An encoder's rotor is fixed rigidly in a motor shaft that may run out by 0.03 mm, and this part must keep the encoder's body from turning, as stiffly as it can, while pushing sideways on its bearings with less than 3 N. Taking the shaft's axis as centre, the body offers two M2.5 threads in 5 mm pads at 14.6 mm on either side along one line, and the housing two M2.5 threads at 21.2 mm on either side along the line square to it, all with their faces in one plane. The body's back lies 1 mm below that plane, a 5 × 10 mm plug rises from it in one quadrant with its near side 5.5 mm from the axis, a 4 mm hexagon key must reach the centre, and the surrounding bore is 48.5 mm; 10,000 pieces are needed a year.

The part has to be soft in both sideways directions and stiff in twist. A plain strap between body and housing is stiff along its own length, so run-out would load the bearings.

I use four leaves at right angles. Two run from the encoder's pads and two from the housing's ears, and they meet at the ends of a floating diagonal brace. Sideways movement in either direction bends one pair; torque only pulls or pushes along leaves and brace. The leaves are 0.8 mm wide in 0.3 mm sheet. I estimate 33 to 56 N/mm across the shaft, so 0.03 mm gives at most 1.7 N, and 500 N m/rad in twist; both are to be tested. The thin sheet also yields along the shaft.

The brace is 2.6 mm wide and leaves the plug's quadrant open. Its 10 mm eye has a 5.5 mm hole for the key, which is 4.6 mm over corners. Spring-hard 301 is stamped flat in a progressive die, with no bends.

The part in FreeCAD (millimetres):

```python
"""Torque arm. Four leaves at right angles, two from the housing's ears and two from the encoder's pads, meet at the ends of a floating brace.
Run-out only bends the leaves (33 to 56 N/mm across the shaft); torque pulls along leaves and brace (500 N m/rad)."""

import math

import FreeCAD as App
import Part
from FreeCAD import Vector

CLEARANCE = {2.5: 2.9, 3: 3.4}  # holes for screws
POST_AT = 21.2
ENCODER_PAD_AT = 14.6
ARM_T = 0.3
ARM_EAR = 5
ARM_SCREW = 2.5
ARM_LEAF, ARM_LEAF_AT, ARM_BRACE, ARM_EYE, ARM_BORE, ARM_R = 0.8, 16, 2.6, 10, 5.5, 0.5

ENCODER_PADS = [(ENCODER_PAD_AT, 0), (-ENCODER_PAD_AT, 0)]
ARM_EARS = [(0, POST_AT), (0, -POST_AT)]


def line(a, b):
    return Part.LineSegment(a, b).toShape()


def arc(a, b, c):
    return Part.Arc(a, b, c).toShape()


x, y = ENCODER_PAD_AT, ARM_LEAF_AT
ear, eye, brace = ARM_EAR / 2, ARM_EYE / 2, ARM_BRACE / 2
x_in, x_out = x - ARM_LEAF / 2, x + ARM_LEAF / 2
y_in, y_out = -y + ARM_LEAF / 2, -y - ARM_LEAF / 2

# the brace: its end, its direction and the offset to its side
end = Vector(x - ARM_LEAF, ARM_LEAF - y, 0)
along = Vector(end).normalize()
across = Vector(-along.y, along.x, 0)
side = across * brace
from_eye = along * math.sqrt(eye**2 - brace**2)

# the brace's round ends stand out a little from the leaves
bump = math.sqrt(brace**2 - (x_out - end.x)**2)
pad_y = -math.sqrt(ear**2 - (ARM_LEAF / 2)**2)

# half of the outline, from the eye past an ear and a pad and back around the eye
brace_low = from_eye - side
leaf_low = along * ((y_in + side.y) / along.y) - side
ear_top = Vector(-ear, y_in, 0)
ear_left = Vector(-ear, -POST_AT, 0)
ear_right = Vector(ear, -POST_AT, 0)
ear_leaf = Vector(ear, y_out, 0)
bump_1 = Vector(end.x - bump, y_out, 0)
bump_2 = Vector(end.x + bump, y_out, 0)
corner = Vector(x_out, y_out, 0)
bump_3 = Vector(x_out, end.y - bump, 0)
bump_4 = Vector(x_out, end.y + bump, 0)
pad_out = Vector(x_out, pad_y, 0)
pad_in = Vector(x_in, pad_y, 0)
leaf_high = along * ((x_in - side.x) / along.x) + side
brace_high = from_eye + side

half = Part.Wire([
    line(brace_low, leaf_low),
    line(leaf_low, ear_top),
    line(ear_top, ear_left),
    arc(ear_left, Vector(0, -POST_AT - ear, 0), ear_right),
    line(ear_right, ear_leaf),
    line(ear_leaf, bump_1),
    arc(bump_1, Vector(end.x, end.y - brace, 0), bump_2),
    line(bump_2, corner),
    line(corner, bump_3),
    arc(bump_3, Vector(end.x + brace, end.y, 0), bump_4),
    line(bump_4, pad_out),
    arc(pad_out, Vector(x, ear, 0), pad_in),
    line(pad_in, leaf_high),
    line(leaf_high, brace_high),
    arc(brace_high, across * eye, brace_low * -1),
])
other_half = half.rotated(Vector(0, 0, 0), Vector(0, 0, 1), 180)
flat = Part.Face(Part.Wire(half.Edges + other_half.Edges))
arm = flat.extrude(Vector(0, 0, ARM_T))

# all upright edges but those where the ears' sides run smoothly into their round ends
sharp = [e for e in arm.Edges
         if abs(e.CenterOfMass.z - ARM_T / 2) < 1e-4 and abs(abs(e.CenterOfMass.y) - POST_AT) > 1e-3]
arm = arm.makeFillet(ARM_R, sharp)

holes = [Part.makeCylinder(CLEARANCE[ARM_SCREW] / 2, ARM_T + 2, Vector(px, py, -1))
         for px, py in ENCODER_PADS + ARM_EARS]
holes.append(Part.makeCylinder(ARM_BORE / 2, ARM_T + 2, Vector(0, 0, -1)))  # for the key that screws the encoder in
arm = arm.cut(holes)

result = arm
Part.show(result)
```
